Three posts hold up the plastic cover of an underwater robot, so 60 a year. Each stands on a flat keel, 12 mm wide, which has an M6 thread 14 deep, and reaches the underside of the cover 118.2 above. The cover is 2.8 thick there, with an 8.4 mm hole; a sleeve of 8 outside and 6.2 inside fills that hole and takes the clamping. One of the three passes through an 18 mm hole in a foam float.

In a fast dive the water lifts the cover with about 300 N; let one post carry all of it. The cover comes off for service, but the posts stay. Fresh and sea water.

The distance between keel and cover sets the length, 118.2; the rest is a plain turned bar. Aluminium 6061-T6, anodised, matches the keel and keeps the weight down.

I make it 16 across. That passes the float's 18 mm hole with 1 mm all round, leaves 5 mm of wall round an M6 thread, and gives the cover a ring to rest on outside its 8.4 mm hole.

Both ends are tapped M6, 16 deep. A stud joins the lower end to the keel, and the cover's screw goes in at the top, tightening on the sleeve and not on the plastic. The full 300 N puts 300 / 20 = 15 MPa in the stud.

A 4 mm cross hole at mid height takes a tommy bar, so the post can be tightened without flats or marks.

The model, in OpenSCAD:

```openscad
// Cover post.

$fn = 96;

DECK_Z = 357;
DECK_T = 5;
DECK_TOP = DECK_Z + DECK_T;
KEEL_H = 36;
KEEL_TOP = DECK_TOP + KEEL_H;
POST_D = 16;
CROWN_Z = 519;
COVER_T = 2.8;
POST_H = CROWN_Z - COVER_T - KEEL_TOP;
FOOT_CHAMFER = 0.5;
TOP_CHAMFER = 1;
TOMMY_D = 4;
eps = 0.01;

// A blind hole from its mouth down; a thread is drawn at its major diameter.
module tapped(size, depth, pitch) {
    core = size - pitch;
    drilled = depth + 2.5 * pitch;
    point = 0.3 * core;
    rotate_extrude()
        polygon([
            [0, eps],
            [size / 2, eps],
            [size / 2, -depth],
            [core / 2, -depth],
            [core / 2, -drilled],
            [0, -drilled - point]
        ]);
}

module cover_post() {
    difference() {
        rotate_extrude()
            polygon([
                [0, 0],
                [POST_D / 2 - FOOT_CHAMFER, 0],
                [POST_D / 2, FOOT_CHAMFER],
                [POST_D / 2, POST_H - TOP_CHAMFER],
                [POST_D / 2 - TOP_CHAMFER, POST_H],
                [0, POST_H]
            ]);

        mirror([0, 0, 1])
            tapped(6, 16, 1);
        translate([0, 0, POST_H])
            tapped(6, 16, 1);

        // the cross hole takes a tommy bar
        translate([0, 0, POST_H / 2])
            rotate([0, 90, 0])
                cylinder(d = TOMMY_D, h = POST_D + 2, center = true);
    }
}

cover_post();
```
